Two jaws slide through the top of a gripper, each dragging a thin steel shutter that keeps chips out. The tray under the shutters guides them and carries the top cover. Take x and y from the gripper's centre and z from the top of its end plates, which end at x = ±83. These have M4 threads at (±79, ±20.5) and 3 mm pins at (-79, 7.5) and (79, -7.5), 6.5 mm tall. The front jaw, 15 mm wide at y = -20.5, sweeps x = -50.1 to 60.1; the back one is its half-turn copy. The shutters are 20.4 mm wide, with undersides at z = 7.9. The cover rests at z = 4, has 21 mm channels over the shutters, and needs M3 at (0, 0), (0, ±38), (±70, ±38) and (±35, ±34). A bearing flange touches the plane x = -83 and rises to z = 3 within 11.1 mm of the middle. The width limit is 82 mm, and 200 are made yearly.

The shutters need two straight tracks at one height, so I mill the tray in one piece from 6061 and anodise it against their rubbing.

The plate is 4 mm thick, which sets the cover's seat. Two tracks, 20 mm wide, rise to z = 7.6. That leaves 0.3 mm under the shutters and 0.5 mm a side in the cover's channels.

The jaw slots are 16.5 mm wide and 115 mm long, for 0.75 mm beside each jaw and 2.4 mm past each end of its sweep. They leave 1.75 mm of track on either side to carry the shutter's edges.

One pin enters a round hole and the other a 5 mm slot, since the distance between two end plates varies. The screw heads lie in notches open to the ends. A relief 0.5 mm deep in the left end clears the bearing flange.

CAD program (build123d, mm):

```python
"""Shutter tray. Here z counts from the gripper's underside: the top of the end plates, the brief's z = 0, lies at TRAY_Z = 108.5."""

import math
from build123d import *

WIDTH = 82
HOUSING_L = 150
LEAD_IN = 0.4
PLATE_T = 8
PLATE_X = HOUSING_L / 2 + PLATE_T
TRAY_Z, TRAY_T = 108.5, 4
LID_Z = TRAY_Z + TRAY_T
TRACK_Y = 20.5
TRACK_W = 20
CHANNEL_Z = 117.5
SHUTTER_T = 0.8
SHUTTER_PLAY = 0.3
SHUTTER_Z = CHANNEL_Z - SHUTTER_PLAY - SHUTTER_T
TRACK_Z = SHUTTER_Z - SHUTTER_PLAY
SLOT_W = 16.5
TRAY_SLOT_X, TRAY_SLOT_R = (-52.5, 62.5), 3.5
TRAY_RELIEF, TRAY_RELIEF_W, TRAY_RELIEF_R = 0.5, 24, 7  # the left end clears the bearing flange, which stands above the end plate
SEAM_CHAMFER = 0.4
EDGE_SCREWS = [(x, y) for x in (-70, 0, 70) for y in (-38, 38)]
FLUSH_SCREWS = [(0, 0)] + [(x, y) for x in (-35, 35) for y in (-34, 34)]
POST_X = PLATE_X - PLATE_T / 2  # mid-thickness of an end plate
TRAY_SCREWS = [(x, y) for x in (-POST_X, POST_X) for y in (-TRACK_Y, TRACK_Y)]
TRAY_GRIP = 3.2
TRAY_DOWEL_Y = -7.5
DOWEL_SLOT_L = 5  # the right dowel stands in a slot, which takes up the stack of housing and end plates
CLEAR = {2: 2.4, 3: 3.4, 4: 4.5, 6: 6.6}
COUNTERBORE = {3: 6, 4: 7.5, 6: 11}
FIT = 0.02  # a pressed dowel's hole is so much smaller, a slip fit so much looser
REAM_STOCK = 0.2
REAM_OVER = 0.6
UP = (0, 0, 1)
DOWN = (0, 0, -1)
SINK = (Align.CENTER, Align.CENTER, Align.MAX)


def facing(way, points):
    """Places on a face that looks along way."""
    return [Location(Plane(p, z_dir=way)) for p in points]


def level(z, points, way=UP):
    return facing(way, [(x, y, z) for x, y in points])


def block(xs, ys, zs, mode=Mode.ADD):
    with Locations((sum(xs) / 2, sum(ys) / 2, sum(zs) / 2)):
        Box(abs(xs[1] - xs[0]), abs(ys[1] - ys[0]), abs(zs[1] - zs[0]), mode=mode)


def both(size, middle=0):
    return middle - size / 2, middle + size / 2


def drilled(d, depth):
    Cylinder(d / 2, depth, align=SINK, mode=Mode.SUBTRACT)


def mouth(d, size=LEAD_IN):
    Cone(d / 2, d / 2 + size, size, align=SINK, mode=Mode.SUBTRACT)


def reamed(d, depth, blind=True):
    drilled(d, depth)
    if blind:
        drilled(round(d, 1) - REAM_STOCK, depth + REAM_OVER)
    mouth(d)


def jaw_slots(xs, radius, z):
    with BuildSketch(Plane.XY.offset(z)) as slots:
        with Locations((sum(xs) / 2, -TRACK_Y), (-sum(xs) / 2, TRACK_Y)):
            RectangleRounded(xs[1] - xs[0], SLOT_W, radius)
    return slots.sketch


def dowel_seats(z, depth, blind):
    """A hole at the left and a slot at the right, in a face that looks down."""
    with Locations(*level(z, [(-POST_X, -TRAY_DOWEL_Y)], DOWN)):
        reamed(3 + FIT, depth, blind)
    with BuildSketch(Plane.XY.offset(z)) as slot, Locations((POST_X, TRAY_DOWEL_Y)):
        SlotOverall(DOWEL_SLOT_L, 3 + FIT)
    extrude(slot.sketch, amount=depth, mode=Mode.SUBTRACT)


with BuildPart() as tray:
    block(both(2 * PLATE_X), both(WIDTH), (TRAY_Z, LID_Z))
    chamfer(tray.edges().filter_by(Axis.X).group_by(Axis.Z)[-1], SEAM_CHAMFER)
    for y in both(2 * TRACK_Y):
        block(both(2 * PLATE_X), both(TRACK_W, y), (LID_Z, TRACK_Z))
    extrude(jaw_slots(TRAY_SLOT_X, TRAY_SLOT_R, TRAY_Z), amount=TRACK_Z - TRAY_Z, mode=Mode.SUBTRACT)
    with BuildSketch(Plane.XY.offset(TRAY_Z)), Locations((TRAY_RELIEF - PLATE_X - TRAY_RELIEF_R, 0)):
        SlotCenterToCenter(TRAY_RELIEF_W, 2 * TRAY_RELIEF_R, 90)
    extrude(amount=TRACK_Z - TRAY_Z, mode=Mode.SUBTRACT)
    with BuildSketch(Plane.XY.offset(TRAY_Z + TRAY_GRIP)):  # open notches for the screws' heads
        with Locations(*[(x + math.copysign(PLATE_T / 2, x), y) for x, y in TRAY_SCREWS]):
            SlotCenterToCenter(PLATE_T, COUNTERBORE[4])
    extrude(amount=TRACK_Z - TRAY_Z, mode=Mode.SUBTRACT)
    with Locations(*level(TRAY_Z + TRAY_GRIP, TRAY_SCREWS)):
        drilled(CLEAR[4], TRAY_GRIP)
    with Locations(*level(LID_Z, EDGE_SCREWS + FLUSH_SCREWS)):
        drilled(3, TRAY_T)  # M3
    dowel_seats(TRAY_Z, TRAY_T, blind=False)

result = tray.part
```
